We need the piece that holds a bench instrument's power switch and 12 V inlet and closes the opening in its rear wall, 1,500 times a year.

Zero: the piece's middle, the face where switch and inlet bear, and the chassis' underside; y rearward, z up. The chassis above ends at y = -1 and has M3 threads at (±25.5, -8), reached by a driver from below.

The opening spans x -25 to 28 and z -2.5 to -25, where the bottom plate lies. The housing's inner face is at y = 0.6 or more.

The snap-in switch has a body of 18.9 x 12.7 mm, centred at x = 10. The inlet has an M12 thread and a 14 mm nut, centred at x = -13. Both are at z = -14.5.

Plugging in pushes with up to 40 N. The face is wiped with 75% ethanol.

An angle of 1.5 mm DC01 does this with one bend: a flange under the chassis and a wall behind the opening. It is laser cut, bent to 1.5 mm inside radius and powder coated black for the wiped face.

The wall is 60 mm wide, so it overlaps the opening by at least 2 mm at each side. It ends 0.5 mm above the bottom plate.

The flange is 12 mm deep, with 3.4 mm holes under the chassis threads. They lie outside the switch and the inlet's nut, so the driver goes straight up past both. They are also 3 mm clear of the bend, which would otherwise pull them out of shape.

A 40 N push on the plug bends the flange most at the line of the screws: 40 N x 13.75 mm / 20 mm³ = 28 MPa, little for this steel.

The switch's cut-out is 19.2 x 13 mm, the inlet's hole 12.2 mm.

The model, in build123d:

```python
"""Socket panel. Here z = 0 is the flange's underside, 1.5 mm below the chassis' underside."""

from build123d import *

SHEET, BEND_R = 1.5, 1.5  # thickness and inside bend radius
M3_CLEAR = 3.4


def both_sides(*points):
    return [(side * x, y) for x, y in points for side in (-1, 1)]


SOCKETS_W = 60
SOCKETS_H = 23
TAB_L = 12
TAB_SCREWS = both_sides((25.5, -8))  # beside the switch and the socket, for the driver
SWITCH_X, JACK_X, PORT_Z = 10, -13, -13
SWITCH_CUT, JACK_HOLE = (19.2, 13), 12.2  # for a 21 x 15 rocker switch and an M12 socket


def bent_section(points, thickness, radius):
    """The section of a strip that is bent along these middle points."""
    with BuildSketch() as section:
        with BuildLine():
            FilletPolyline(*points, radius=radius + thickness / 2)
        trace(line_width=thickness)
    return section.sketch


SOCKETS_LINE = [(-TAB_L, SHEET / 2), (-SHEET / 2, SHEET / 2), (-SHEET / 2, -SOCKETS_H)]

with BuildPart() as panel:
    with BuildSketch(Plane.YZ):
        add(bent_section(SOCKETS_LINE, SHEET, BEND_R))
    extrude(amount=SOCKETS_W / 2, both=True)
    with Locations(*TAB_SCREWS):
        Hole(M3_CLEAR / 2)
    with BuildSketch(Plane.XZ):
        with Locations((SWITCH_X, PORT_Z)):
            Rectangle(*SWITCH_CUT)
        with Locations((JACK_X, PORT_Z)):
            Circle(JACK_HOLE / 2)
    extrude(amount=SHEET, mode=Mode.SUBTRACT)

result = panel.part
```
